On a small robot, a micro servo turns a distance sensor. It hangs through a window in the deck, and this piece holds it there. Origin: centre of the servo's case, x to the rear, on the deck's top face.

- Servo case: 12.2 mm along x, 22.8 mm along y. Its ears rest on this piece and have M2 holes at y = ±13.9.
- The servo's lead leaves one end of the case, below the ears, and has a plug on it. The servo must go in and out without cutting it.
- Deck screws: M3 at x = -23, y = ±10. The deck ends at x = -27.5.
- The deck has pockets for M2 nuts under the ear holes.
- Servo torque: 0.13 N m stalled.
- 3,000 a year, used indoors.

The lead is what decides the shape. A closed window would have to be threaded over the plug and past the lead, so I open the window to the rear and let the servo slide in sideways with its lead below the plate. The opening is 23.2 mm wide for the 22.8 mm case, with 0.8 mm chamfers at its mouth.

That leaves two arms, each 7.4 mm wide, lying on the deck under the ears. They have 2.2 mm holes at ±13.9 for the M2 screws. Stalled, the servo loads those screws with only 130 / 27.8 = 4.7 N each, so 2.5 mm acrylic is enough, and a laser cuts the whole outline.

At the front, one slot 26 mm long takes both M3 screws. The plate is 36 x 38 mm and its front edge ends flush with the deck.

The part in CadQuery (millimetres):

```python
"""Servo adapter. The origin is the middle of the plate's underside, 9.5 mm in front of the centre of the servo's case."""

import cadquery as cq

M2_CLEAR = 2.2
M3_CLEAR = 3.4
DECK_L = 143
ADAPTER_L, ADAPTER_WIDTH, ADAPTER_T, ADAPTER_R = 36, 38, 2.5, 4
ADAPTER_X = (ADAPTER_L - DECK_L) / 2
ADAPTER_SCREW_X = -67
ADAPTER_SLOT = 26
SERVO_X = -44
SERVO_L = 22.8
SERVO_WIDTH = 12.2
SERVO_HOLES = 27.8

# open to the rear: the servo slides in with its lead below
servo_notch = (
    cq.Workplane("XY")
    .box(ADAPTER_L, SERVO_L + 0.4, ADAPTER_T, centered=(False, True, False))
    .edges("|Z")
    .fillet(0.5)
    .translate((SERVO_X - ADAPTER_X - SERVO_WIDTH / 2 - 0.2, 0, 0))
)

notch_mouth = cq.selectors.BoxSelector(
    (ADAPTER_L / 2 - 0.1, -SERVO_L / 2 - 0.5, 0),
    (ADAPTER_L / 2 + 0.1, SERVO_L / 2 + 0.5, ADAPTER_T),
)

plate = (
    cq.Workplane("XY")
    .box(ADAPTER_L, ADAPTER_WIDTH, ADAPTER_T, centered=(True, True, False))
    .edges("|Z")
    .fillet(ADAPTER_R)
    .faces(">Z")
    .workplane(origin=(0, 0, 0))
    .center(ADAPTER_SCREW_X - ADAPTER_X, 0)
    .slot2D(ADAPTER_SLOT, M3_CLEAR, 90)
    .cutThruAll()
    .cut(servo_notch)
    .edges("|Z")
    .edges(notch_mouth)
    .chamfer(0.8)
    .faces(">Z")
    .workplane(origin=(0, 0, 0))
    .center(SERVO_X - ADAPTER_X, 0)
    .pushPoints([(0, -SERVO_HOLES / 2), (0, SERVO_HOLES / 2)])
    .hole(M2_CLEAR)
)

result = plate
```
